We need a removable cover that carries a control servo and closes the hole it went in by. Four per aircraft, 160 a year, outdoors from -20 to +50 °C.

Take x = 0 at the servo's shaft, y = 0 at the middle of its arm, and z = 0 at the seat on the frame inside the skin, z inward. The skin's opening runs from x -66.6 to 34.6 and y -18.6 to 80.6, with 6.6 mm corners. The frame's window is x -59 to 27, y -5 to 67. Its pilot holes for 2.9 mm screws are at x -60 and 28, y -12 and 74.

The servo lies flat, shaft along y at z 13.2, case x -46 to 14 and y 5 to 65. Its 3 mm ears end at y 20, with holes at x -51 and 19, z 6.7 and 19.7. The 4 mm thick arm is 36 mm long, points outward through the cover and swings up to 40° each way. Peak torque is 12 N m.

Servo and cover should come out together, so the cover carries the servo. A 2 mm plate, 100 × 98 mm, leaves 0.6 mm all round in the opening.

Two posts, 10.7 × 13 mm and 24.5 mm high, stand behind the ears. At 12 N m the ears, 70 mm apart, push with 12 / 0.07 = 171 N each, across their screws. The rod on the arm pulls with 12 / 0.036 = 333 N, which adds 167 N on each ear along the cover: 239 N together. Each post has two M3 threads in 2.5 mm holes, 11.5 mm deep. The assembly's designer is asked for M3 × 12 screws with 0.5 mm washers and thread lock, in place of 3.5 × 13 tapping screws: they reach 12 - 3 - 0.5 = 8.5 mm into the posts. The posts pass through the frame's window.

Printed in ASA, the posts would be too weak. The rod pulls about 25 mm in front of them, which adds 333 × 25 / 70 = 119 N along their screws. With all these loads a post's foot would see about 19 MPa across the print's layers, which part at some 25 MPa, and at less in +50 °C: too little in hand for a control servo. 
The plate would be weaker still. The rod pulls 23 mm outside the seat, which lifts one edge of the plate with 333 × 23 / 90 = 85 N. Only two corner screws hold that edge, 32 mm or more from the post. At about 43 N each, they bend the plate with 43 × 32 = 1380 N mm. Even if half its width shares that, 50 × 2² / 6 = 33 mm³, it sees 41 MPa, where printed ASA breaks, and in ASA it would bend by some 7 mm. Deeper posts wouldn't help there.

So the cover is milled from aluminium 7075-T6. The plate then bends by about 0.2 mm. Round the posts' feet the stress may reach four times 41 MPa, a third of the 500 MPa at which 7075-T6 yields.

The arm needs a way out: a slot 62 × 5.2 mm, which leaves 0.6 mm on each side of it and room for its swing. Four 3.3 mm holes take the screws into the frame.

Plate and posts in one piece suit milling at 160 a year, with no mould. Painted, 7075-T6 stands sunlight and rain. It is milled from the inner side, with the posts left standing; the cutter rounds the slot's corners, clear of the arm. The cover weighs about 71 g, against 27 g in ASA.

CAD program (CadQuery, mm):

```python
"""Right servo hatch, milled from aluminium 7075-T6."""

import cadquery as cq

SERVO_CASE = (-46, 14)
SERVO_WIDE = 26
SERVO_EARS = (-56, 24)
SERVO_EAR_Z = (-15, -12)
SERVO_HOLES = [(x, y) for x in (-51, 19) for y in (-6.5, 6.5)]
ARM_Z = (3, 7)
SERVO_IN_HATCH = (0, sum(ARM_Z) / 2, SERVO_WIDE / 2 + 0.2)
HATCH_XS, HATCH_YS, HATCH_THICK, HATCH_SCREWS = (-66, 34), (-18, 80), 2, [(x, y) for x in (-60, 28) for y in (-12, 74)]

y0 = SERVO_IN_HATCH[1] - SERVO_EAR_Z[0]

hatch = (
    cq.Workplane("XY", origin=(HATCH_XS[0], HATCH_YS[0], -HATCH_THICK))
    .box(HATCH_XS[1] - HATCH_XS[0], HATCH_YS[1] - HATCH_YS[0], HATCH_THICK, centered=False)
    .edges("|Z")
    .fillet(6)
)

for x0, x1 in ((SERVO_EARS[0] - 1, SERVO_CASE[0] - 0.3), (SERVO_CASE[1] + 0.3, SERVO_EARS[1] + 1)):
    hatch = hatch.union(
        cq.Workplane("XY", origin=(x0, y0, 0)).box(x1 - x0, 13, SERVO_WIDE - 1.5, centered=False)
    )

servo_holes = (
    cq.Workplane("XZ", origin=(0, y0, SERVO_IN_HATCH[2]))
    .pushPoints(SERVO_HOLES)
    .circle(2.5 / 2)
    .extrude(-11.5)
)  # tapped M3
arm_slot = cq.Workplane("XY", origin=(0, 0, -5)).rect(62, 5.2).extrude(6)
screw_holes = cq.Workplane("XY", origin=(0, 0, -5)).pushPoints(HATCH_SCREWS).circle(3.3 / 2).extrude(6)

result = hatch.cut(servo_holes).cut(arm_slot).cut(screw_holes)
```
